A pruning lopper needs a soft grip on each of its two handles, so 300,000 a year.

The grip goes over the open end of an oval plastic tube, 31 mm wide and 22 mm deep. The tube's wall is 1.5 mm thick at the end, with a 0.5 mm chamfer outside. A small hole near the tube's other end vents it. Taking the tube's end as datum, a groove runs round the outside at 79.8 mm from the end, 0.8 mm deep across the tube's width and 0.57 mm across its depth. Its side toward the end is steep, 0.3 mm long; its other side is a 2.5 mm ramp.

Gloved hands push sideways with up to 200 N at the middle, and pull along the tube when the tool is tugged out of a hedge. The grip must stay on without glue, keep water and dirt out of the tube's open end, and offer at least 95 mm of length. It has to go on by hand in one push. It will meet rain, sap and sun.

Staying on without glue calls for a material that stretches, so the grip is moulded in TPE.

The bore is 0.6 mm smaller than the tube in both directions and clamps it all round. A ring inside, 12 mm from the mouth, drops into the tube's groove. Its long ramp faces the mouth and rides over the tube's end during assembly. Its steep side then catches on the groove when the grip is pulled.

The far end is a closed dome, which keeps water out of the tube's open end. The air that it traps during assembly leaves through the tube's vent. The dome starts inside the bore's wall, by 1 mm across the width and 0.7 mm across the depth, and this ledge seats on the tube's end, so a push always stops with the ring at its groove.

The outside is 34.5 × 25.5 mm and 109 mm long, of which about 92 mm is straight. The wall along the tube is an even 2 mm, thin enough to stretch off the moulding core despite the ring. The mouth's outer edge is rounded by 0.6 mm for the hand.

CAD program (FreeCAD, mm):

```python
"""Grip."""

import math

import FreeCAD as App
import Part
from FreeCAD import Vector

EDGE_ROUND = 0.6
TUBE_WIDE = 31
TUBE_DEEP = 22
GRIP_LONG, GRIP_WIDE = 109, 34.5
GRIP_STRETCH, GRIP_LEDGE = 0.6, 1
BARB_AT, BARB_DEEP, BARB_LEAD, BARB_BACK = 12, 0.8, 2.5, 0.3  # a ring in the grip that drops into a groove round the tube
GRIP_SEAT = GRIP_LONG - GRIP_WIDE / 2


def oval(body, wall):
    """A round body, wall outside the tube, flattened along Y to the tube's oval."""
    flat = (TUBE_DEEP / 2 + wall) / (TUBE_WIDE / 2 + wall)
    squash = App.Matrix()
    squash.scale(1, flat, 1)
    return body.transformGeometry(squash)


def barb(wall):  # the ring, wall outside the tube, along +Z from the grip's mouth
    r = TUBE_WIDE / 2 + wall
    tip = Vector(r - BARB_DEEP, 0, BARB_AT)
    lead = Vector(r + BARB_DEEP, 0, BARB_AT - 2 * BARB_LEAD)
    back = Vector(r + BARB_DEEP, 0, BARB_AT + 2 * BARB_BACK)
    profile = Part.Face(Part.makePolygon([tip, lead, back, tip]))
    return profile.revolve(Vector(0, 0, 0), Vector(0, 0, 1), 360)


def finger(wall, ledge=0, lip=0):
    """A round prism along +Z, wall outside the tube, whose dome starts ledge inside its side."""
    r = TUBE_WIDE / 2 + wall
    dome = r - ledge
    middle = dome * math.sqrt(0.5)
    start = Vector(0, 0, 0)
    top = Vector(0, 0, GRIP_SEAT + dome)

    profile = [Part.LineSegment(start, Vector(r - lip, 0, 0))]
    if lip:
        bend = lip * math.sqrt(0.5)
        profile.append(Part.Arc(Vector(r - lip, 0, 0), Vector(r - lip + bend, 0, lip - bend), Vector(r, 0, lip)))
    profile.append(Part.LineSegment(Vector(r, 0, lip), Vector(r, 0, GRIP_SEAT)))
    if ledge:
        profile.append(Part.LineSegment(Vector(r, 0, GRIP_SEAT), Vector(dome, 0, GRIP_SEAT)))
    profile.append(Part.Arc(Vector(dome, 0, GRIP_SEAT), Vector(middle, 0, GRIP_SEAT + middle), top))
    profile.append(Part.LineSegment(top, start))

    face = Part.Face(Part.Wire([curve.toShape() for curve in profile]))
    return face.revolve(Vector(0, 0, 0), Vector(0, 0, 1), 360)


def grip_outside():
    wall = (GRIP_WIDE - TUBE_WIDE) / 2
    return oval(finger(wall, lip=EDGE_ROUND), wall)


def grip_inside():  # smaller than the tube, whose end seats on the ledge under the dome
    wall = -GRIP_STRETCH / 2
    return oval(finger(wall, ledge=GRIP_LEDGE).cut(barb(wall)), wall)


result = grip_outside().cut(grip_inside())
Part.show(result)
```
